A rack battery module holds two 28 kg battery trays side by side. Each slides out forwards between a left and a right wall; this is the right one.

Datum: the wall's front end, against the back of the front frame, and the top of the case floor.

- Space for the wall: 114.3 mm from the floor to a ledge on the frame, and 529.2 mm from the frame to a bulkhead.
- The bulkhead has a slot for it, 31 mm high, starting 42.15 above the floor. A lap of the bulkhead covers the floor for 12.8 mm in front of it.
- The tray with its lid is 110.2 mm high and runs on 12 mm wide, 0.5 mm thick glide tape. Drawn 360 mm, it presses about 225 N down at the front end and 87 N up some 160 mm behind it.
- A 1.2 mm retaining plate hangs on the wall, 1.2 to 2.4 mm in front of its end. The top of its 16 mm high slot lies 59.55 above the floor, and it must lift off by hand. Behind this slot the frame is open from 41.55 to 61.55 above the floor, and next to it, on the tray's side, from the floor up to the ledge.
- 4,000 a year, indoors.

The tray pushes down at the mouth and up further in, so the wall is a channel. The lower flange carries the tape and the upper one stops the tray from tipping. Both are 15 mm wide, which takes the 12 mm tape clear of the bend. The lower flange rests on the floor, so the 225 N doesn't bend it. The upper flange is loaded close to its bend.

It is 1.2 mm DC01, laser cut because the front end has a shaped hook, then folded, welded in and powder coated. The flanges stop 17 mm short of the bulkhead: 12.8 for its lap and 4.2 to spare. Only the web goes on, and a 30 mm tenon enters the slot and rests on its lower edge.

The hook stands 8 mm forward. Its upper side slopes at 45°, so the plate's weight draws it back against the frame, and it comes off along the same slope, up and forwards.

The hook's tip reaches 62.15 above the floor, 0.6 mm higher than the frame's opening behind the slot, so it doesn't pass straight through. Before welding, the wall is pushed forwards 1.5 mm nearer the tray, where the frame is open up to the ledge, and then moved outwards into place. There the hook takes up only 43.15 to 58.35 of the opening.

The part in OpenSCAD (millimetres):

```openscad
// Right bay wall, lying on its outer side: X points up in the case, Y to the rear and Z towards the tray.
// The origin is at the front end and at mid-height, 57.15 above the case floor.

$fn = 96;

T = 1.2;  // sheet thickness
R = 1.2;  // inside bend radius
RELIEF = 3;  // corner relief
LAP = 14;  // spot-welded lap
BEZEL = 34;
MOUTH = 115.5;  // top of the tray opening
BAT_L = 151;
BAT_W = 65;
SLACK_L = 4;
TRAY_L = 3 * BAT_L + BAT_W + 2 * T + SLACK_L;
TRAY_Y = BEZEL + 6;
BULKHEAD = TRAY_Y + TRAY_L;
WALL_L = BULKHEAD - BEZEL - T;
WALL_H = MOUTH - T;
WALL_FLANGE = 15;
RUNNER_L = WALL_L - LAP - RELIEF;
TENON = 30;
CLEAT_H = 14;
CLEAT_OUT = 8;
eps = 0.01;

x = WALL_H / 2;
cleat = [[-CLEAT_H, 0], [CLEAT_OUT - CLEAT_H, -CLEAT_OUT], [5, -CLEAT_OUT], [5, -5], [0, 0]];  // the retaining plate hangs on its slope

// Filled section of the folded wall, drawn in from its outer skin by inset.
module trough(inset, top) {
    hull() {
        for (s = [-1, 1])
            translate([s * (x - R - T), R + T])
                circle(r = R + T - inset);
        translate([inset - x, R + T])
            square([2 * (x - inset), top - R - T]);
    }
}

// Wall with a flange folded up along each long edge.
module folded() {
    translate([0, RUNNER_L, 0])
        rotate([90, 0, 0])
            linear_extrude(RUNNER_L)
                difference() {
                    trough(0, WALL_FLANGE);
                    trough(T, WALL_FLANGE + eps);
                }
}

union() {
    folded();
    linear_extrude(T) {
        translate([RELIEF - x, 0])
            square([WALL_H - 2 * RELIEF, WALL_L]);
        translate([-TENON / 2, 0])
            square([TENON, WALL_L + RELIEF]);  // rests in the bulkhead
        polygon(cleat);
    }
}
```
